Forty a year: the plates that close both ends of a small round fuel cell stack and stand it on its carrier. Datum: the tie bolt's axis and the plate's cell face.

The cells, 36 mm across, need even pressure from a 900 N clamp; their carbon layers, 2 mm of porous paper in each of the twelve, are made to 0.03 mm. It enters on the outer face, through a 16 mm disc spring at one end and a 14 mm hexagon nut at the other. The nut also seals on that face, with an O-ring of 9 x 1.5 mm. One plate slides on an 8.1 mm bolt collar and is sealed there by an O-ring of 1.5 mm cord in a 5.8 mm groove. The other centres on a hexagonal sleeve, 8.08 mm over its corners.

An O-ring, 9 x 1.8 mm, seals the cell face inside an insulating ring 0.8 mm thick with a 13.6 mm bore; it needs 1.4 mm of height.

The carrier's supporting pad lies 19 mm below the axis, with M2 screws from below at ±12 mm. A shelf bridges the upper plates of two stacks that stand side by side, with one M2 screw in the outer face of each: 5 mm below the axis, at +13.5 mm on one and -13.5 mm on the other. Moist hydrogen, 0.25 bar.

One plate for both ends halves the variety, and the two centring diameters allow it: a bore of 8.2 mm H7 slides on the collar and also takes the sleeve. On the 5.8 mm groove it leaves 1.2 mm for the 1.5 mm cord, a squeeze of 20%.

Sealing bore and pressing face must be true to each other, so I mill the plate from 6061-T6, both from the cell side in one clamping, and anodise it. It is 4 mm thick. Across its middle the clamp bends it with about 450 N x 4.2 mm on 70 mm³, or 27 MPa, a tenth of the alloy's yield. It then slopes by about 0.0015, which over the 11 mm from nut to rim takes the rim 0.02 mm away from the cells. The plates at both ends do so, which makes 0.04 mm. Under the clamp's 1 MPa or so, carbon paper gives by at least some 3%, or 0.7 mm on the stack's 24 mm. The rim thus loses about 6% of its pressure at most, which is even enough.

A recess of 13.6 by 0.6 mm adds to the insulator's 0.8 and gives the O-ring its 1.4 mm. A cone at the bore's outer end leads the collar's O-ring in. Its mouth is 9 mm wide and stays inside the nut's O-ring, which presses on a circle of 10.5 mm; the outer face seals there, so I mill it smooth too.

The round plate runs down into a foot 36 mm wide. Its M2 threads are 6 mm deep at mid-thickness, with 1 mm of metal on either side.

CAD program (build123d, mm):

```python
"""End plate. Stands on its flat side (-y); the cells press on z = 0. Its bore slides on the tie bolt's collar, or centres on the sleeve."""

from build123d import *

STACK_D = 36
STACK_RISE = 19
PLATE_T = 4
PLATE_FOOT_PITCH, PLATE_FOOT_DEPTH, PLATE_FACE_HOLE = 24, 6, (13.5, -5)
GLAND_D = 13.6
CATHODE_T = 1.4
INSULATOR_T = 0.8
RING_RECESS = CATHODE_T - INSULATOR_T
PLATE_BORE, PLATE_LEAD_IN = 8.2, (0.4, 0.7)  # H7
DOWN = (Align.CENTER, Align.CENTER, Align.MAX)
UP = (Align.CENTER, Align.CENTER, Align.MIN)

with BuildPart() as plate:
    with BuildSketch():
        Circle(STACK_D / 2)
        Rectangle(STACK_D, STACK_RISE, align=(Align.CENTER, Align.MAX))
        with Locations([(side * PLATE_FACE_HOLE[0], PLATE_FACE_HOLE[1]) for side in (1, -1)]):
            Circle(1, mode=Mode.SUBTRACT)
    extrude(amount=PLATE_T)
    Hole(PLATE_BORE / 2)
    with Locations((0, 0, PLATE_T)):
        Cone(PLATE_BORE / 2, PLATE_BORE / 2 + PLATE_LEAD_IN[0], PLATE_LEAD_IN[1], align=DOWN, mode=Mode.SUBTRACT)
    Cylinder(GLAND_D / 2, RING_RECESS, align=UP, mode=Mode.SUBTRACT)
    with Locations(Plane((0, -STACK_RISE, PLATE_T / 2), x_dir=(1, 0, 0), z_dir=(0, -1, 0))):
        with GridLocations(PLATE_FOOT_PITCH, 0, 2, 1):
            Hole(1, PLATE_FOOT_DEPTH)
            Hole(0.8, PLATE_FOOT_DEPTH + 1.5)

result = plate.part
```
